Four plastic covers meet along each flank of a robot's body: a hood above, a removable panel below and an end cover at either end. This part lies behind the seam and keeps them flush. Datum: the middle of the horizontal seam, on the covers' inner face.

- All walls are 3 mm ABS and can be drilled to suit.
- Hood and panel meet in one plane with a gap of 0.8 mm. Both end near 240 mm either side of the datum.
- Beyond that the end covers turn inward by 3°.
- The hood starts to curve 24 mm above the seam. A vent's mesh starts 25 mm below it.
- Screws can be turned only from outside, and nobody can hold a nut inside.
- The panel comes off at each service.
- Loads are hand forces on the covers. 200 a year.

I make the tie as a strip of 1.52 mm 5052 aluminium, 36 mm wide. That leaves 18 mm on each side of the seam, clear of the hood's curve and the mesh.

The strip is straight for 480 mm. At each end a 24 mm tab is bent by 3°, so it lies flat on the end cover instead of forcing it outward. These two shallow bends are the only forming; the rest is laser cutting.

Eight holes of 5.4 mm take self-clinching M4 nuts. They stay in the strip, so every screw goes in from outside. One sits in each end tab. Three pairs lie 9 mm above and below the seam: one at the middle and one 218 mm to either side. The panel's screws can come out while hood and end covers stay fixed. The sheet is thick enough for the nuts and still light.

The middle pair is there because the strip alone is too soft to keep the seam flush. Without it, nothing would join hood and panel over the 436 mm between the outer pairs. Held fast at both, the strip (I = 36 × 1.52³ / 12 = 10.5 mm⁴, E = 70 GPa) would give 20 × 436³ / (192 × 70,000 × 10.5) = 12 mm under a 20 N push on the panel's edge. Even if the panel took half of that push, a step of 6 mm would open. With the middle pair the hood backs the panel there, and each span of 218 mm gives an eighth as much, 1.5 mm. If the panel takes half, a step of about 0.7 mm is left midway between pairs while the hand presses.

For this pair I ask the covers' designer for one more 4.5 mm hole each in hood and panel, at the middle and 9 mm from the seam. It also means one more screw to undo on the panel at each service.

The model, in build123d:

```python
"""Side tie."""

import math
from build123d import *

sin = lambda a: math.sin(math.radians(a))
cos = lambda a: math.cos(math.radians(a))
tan = lambda a: math.tan(math.radians(a))
DOWN = (Align.CENTER, Align.CENTER, Align.MAX)
X = Vector(1, 0, 0)
Z = Vector(0, 0, 1)
FLIP = Rot(180, 0, 0)
SIDES = (-1, 1)  # left, right; also front, rear
THIN = 1.52
SHEET_R = 2
CLINCH_HOLE = 5.4  # for a self-clinching nut M4
DRAFT = 3
SEAM_Y = 240
TIE_W, TIE_END, TIE_SCREW_V, TIE_SCREW_END = 36, 24, 9, 14  # the strips behind the seams of hood and side panels
MOUNT_HOOD_Y = 218


def folded(root, angle, r):
    """The inner face of a flange. `root` lies on the sheet where the bend starts: x along it, y outward, z to the side it folds to."""
    return Plane(root.from_local_coords((0, r * sin(angle), r * (1 - cos(angle)))), root.x_dir, root.z_dir * cos(angle) - root.y_dir * sin(angle))


def flange(root, width, length, t, r, angle=90, corner=0):
    """A bend and the flat of `length` beyond it."""
    with BuildPart() as part:
        with BuildSketch(Plane(root.origin, root.x_dir, -root.y_dir)):
            Rectangle(width, t, align=(Align.CENTER, Align.MAX))
        revolve(axis=Axis(root.origin + root.z_dir * r, root.x_dir), revolution_arc=angle)
        if length:
            with BuildSketch(folded(root, angle, r)) as flat:
                Rectangle(width, length, align=(Align.CENTER, Align.MIN))
                if corner:
                    fillet(flat.vertices().group_by(Axis.Y)[-1], corner)
            extrude(amount=-t)
    return part.part


def root(point, outward, toward):
    """Where a bend starts on a sheet's face."""
    return Plane(Vector(point), Vector(outward).cross(toward), toward)


TIE_HALF = SEAM_Y - (SHEET_R + THIN) * tan(DRAFT / 2)
TIE_ROOTS = [root((e * TIE_HALF, 0, -THIN), X * e, -Z) for e in SIDES]
TIE_SEATS = [*(folded(bend, DRAFT, SHEET_R).location * Pos(0, TIE_SCREW_END, 0) for bend in TIE_ROOTS),
             *(Pos(e * MOUNT_HOOD_Y, v, -THIN) * FLIP for v in (TIE_SCREW_V, -TIE_SCREW_V) for e in (-1, 0, 1))]  # the middle pair lets the hood back the panel

with BuildPart() as tie:
    Box(2 * TIE_HALF, TIE_W, THIN, align=DOWN)
    for bend in TIE_ROOTS:
        add(flange(bend, TIE_W, TIE_END, THIN, SHEET_R, DRAFT, corner=4))
    with Locations(*TIE_SEATS):
        Cylinder(CLINCH_HOLE / 2, THIN, align=DOWN, mode=Mode.SUBTRACT)

result = tie.part
```
